Water that runs down a robot's back enters at the joint between torso and base hatch, and the right half of it, up to 0.3 litres a minute, must be caught above the circuit boards and led into a hose. With x outward from the robot's middle, y rearward from the wheel axle and z up from the floor, the 3 mm ABS torso shell ends at z = 332, its outside at y = 67 behind and x = 195 at the side, joined by a 98 mm radius; water drops from a gap at y = 84 behind and x = 200 beside it. The hose, 8 mm in bore, comes straight up at x = 220, y = 97, a mirrored gutter meets this one at x = 0, a cover rib stands outside x = 232, cables lie below z = 300, and 120 are needed yearly.

The channel must follow the torso's rounded corner under the drip line and still drain to one point. PA12 printed from powder gives the curve, the sloping floor and the hose spout in one piece.

The channel starts 10 mm inside the torso's outer face and reaches y = 105 and x = 228, so both gaps lie over it. Its outer rim, at z = 338, stands 6 mm above the shell's lower edge, which therefore drips inside. The floor falls 2 degrees outward and 1 degree rearward to the spout, at z = 318. Walls and floor are 1.6 mm.

The spout is 8.3 mm across, so the 8 mm hose grips it, and 14 mm long. Its 5.4 mm bore passes about 0.4 litres a minute under 13 mm of water.

Two lugs, 24 mm wide, rise to z = 352 and are bonded to the outside of the torso, one on its rounded corner and one just beside it.

The part in CadQuery (millimetres):

```python
"""Right gutter."""

import math
import cadquery as cq

WALL = 3
BOND = 0.2  # bond line between cut edges
BED = 0.3  # bond line on the free side of a formed sheet
FAR = 2000  # reach of a cut that goes through everything
LEAN = 8.5
FACE_Y, FACE_Z = -118, 831  # the front face at the middle of the screen
TORSO_X, TORSO_X_AT, TAPER = 199.5, -170, 1  # half width, the y at which it holds, taper toward the rear
TORSO_FOOT = 332
BACK_Y = 249
HUMP = (700, 1110)  # the back swells between these heights
BACK_CORNER = (98, 14)  # corner radius under and over the hump
BEZEL_DEPTH = 8
GUTTER_FRONT, GUTTER_INSET, GUTTER_FLOOR, GUTTER_RIM, GUTTER_WALL = -20, 10, 318, 338, 1.6  # under the back's lower edge and the hatch's joint
GUTTER_FALL, GUTTER_LUG, GUTTER_LUGS = (2, 1), (24, 14, 352), (0, 60)  # fall in degrees along x and y; lugs: width, depth, top, and their angles round the back's corner
DRAIN_AT, HOSE, SPOUT = (220, 97), (10, 8), 14  # a hose leads from each spout through the base plate
T15 = 1.52
T30 = 3.04
LONG_POST = 155
GASKET = 1
MONITOR = (366, 630, 44)
MONITOR_BACK = BEZEL_DEPTH + WALL + GASKET + MONITOR[2]
TUBE = (19.05, 38.1, 2)
PILLAR_DEPTH = MONITOR_BACK + T30 + TUBE[1] / 2
TRAY_DEPTH = PILLAR_DEPTH + TUBE[1] / 2
BACK_DEPTH = TRAY_DEPTH + T15 + LONG_POST + WALL


def sin(degrees):
    return math.sin(math.radians(degrees))


def cos(degrees):
    return math.cos(math.radians(degrees))


def tan(degrees):
    return math.tan(math.radians(degrees))


def torso_x(y):
    return TORSO_X - (y - TORSO_X_AT) * tan(TAPER)


def hump(z):
    t = min(max((z - HUMP[0]) / (HUMP[1] - HUMP[0]), 0), 1)
    return t ** 3 * (10 - 15 * t + 6 * t * t)


def back_y(z):
    slab = FACE_Y + BACK_DEPTH / cos(LEAN) + (z - FACE_Z) * tan(LEAN)
    return slab + (BACK_Y - slab) * hump(z)


def back_body(bottom, top):
    """The torso's back between two heights."""
    sections = []
    for z in range(TORSO_FOOT - 12, 1290, 30):
        rear, front, r = back_y(z), -200, BACK_CORNER[0] + (BACK_CORNER[1] - BACK_CORNER[0]) * hump(z)
        wide, narrow = torso_x(front) - BED, torso_x(rear) - BED
        corners = [(-wide, front, z), (wide, front, z), (narrow, rear, z), (-narrow, rear, z)]
        section = cq.Wire.makePolygon([cq.Vector(*c) for c in corners], close=True)
        sections.append(section.fillet2D(r, [v for v in section.Vertices() if v.Center().y > front + 1]))
    slab = cq.Workplane("XY", origin=(0, 0, bottom)).rect(FAR, FAR).extrude(top - bottom)
    return cq.Workplane(obj=cq.Solid.makeLoft(sections)).intersect(slab)


def gutter_plan():
    """The gutter's outline, from the middle of the back round its corner to the front end."""
    (x, y), corner = DRAIN_AT, HOSE[1]
    rear = back_y(TORSO_FOOT)
    cx, cy = torso_x(rear) - BACK_CORNER[0], rear - BACK_CORNER[0]
    r = BACK_CORNER[0] - GUTTER_INSET
    return (
        cq.Workplane("XY")
        .moveTo(0, cy + r)
        .lineTo(cx, cy + r)
        .threePointArc(
            (cx + r * cos(45), cy + r * sin(45)),
            (cx + math.sqrt(r ** 2 - (GUTTER_FRONT - cy) ** 2), GUTTER_FRONT),
        )
        .lineTo(x + corner, GUTTER_FRONT)
        .lineTo(x + corner, y)
        .threePointArc((x + corner * cos(45), y + corner * sin(45)), (x, y + corner))
        .lineTo(0, y + corner)
        .close()
    )


def make_right_gutter():
    """Bonded to the torso's back by two lugs. It catches what runs in at the hatch's joint or the vents, and leads it past the boards to a spout."""
    (x, y), (wide, deep, top), r = DRAIN_AT, GUTTER_LUG, BACK_CORNER[0]
    rear = back_y(TORSO_FOOT)
    side = torso_x(rear)
    floor = cq.Plane(origin=(x, y, GUTTER_FLOOR), normal=(tan(GUTTER_FALL[0]), tan(GUTTER_FALL[1]), 1))
    above_floor = cq.Workplane(floor).rect(FAR, FAR).extrude(100)
    above_underside = cq.Workplane(floor).workplane(offset=-GUTTER_WALL).rect(FAR, FAR).extrude(100)

    channel = gutter_plan().offset2D(-GUTTER_WALL).extrude(GUTTER_RIM + 1).intersect(above_floor)
    gutter = gutter_plan().extrude(GUTTER_RIM).cut(channel)
    for angle in GUTTER_LUGS:
        lug = (
            cq.Workplane("XY")
            .box(wide, deep, top, centered=False)
            .translate((-wide, r - WALL, 0))
            .rotate((0, 0, 0), (0, 0, 1), -angle)
            .translate((side - r, rear - r, 0))
        )
        gutter = gutter.union(lug)
    gutter = gutter.intersect(above_underside)
    gutter = gutter.cut(back_body(TORSO_FOOT - BED, top + 1).translate((BOND / 2, BOND / 2, 0)))

    spout = (
        cq.Workplane("XY", origin=(x, y, GUTTER_FLOOR - GUTTER_WALL - SPOUT))
        .circle((HOSE[1] + BED) / 2)
        .extrude(SPOUT + 1)
        .edges("%CIRCLE")
        .chamfer(0.5)
    )
    bore = (
        cq.Workplane("XY", origin=(x, y, GUTTER_FLOOR - 2 * SPOUT))
        .circle(HOSE[1] / 2 - 1.3)
        .extrude(4 * SPOUT)
    )
    return gutter.union(spout).cut(bore)


result = make_right_gutter()
```
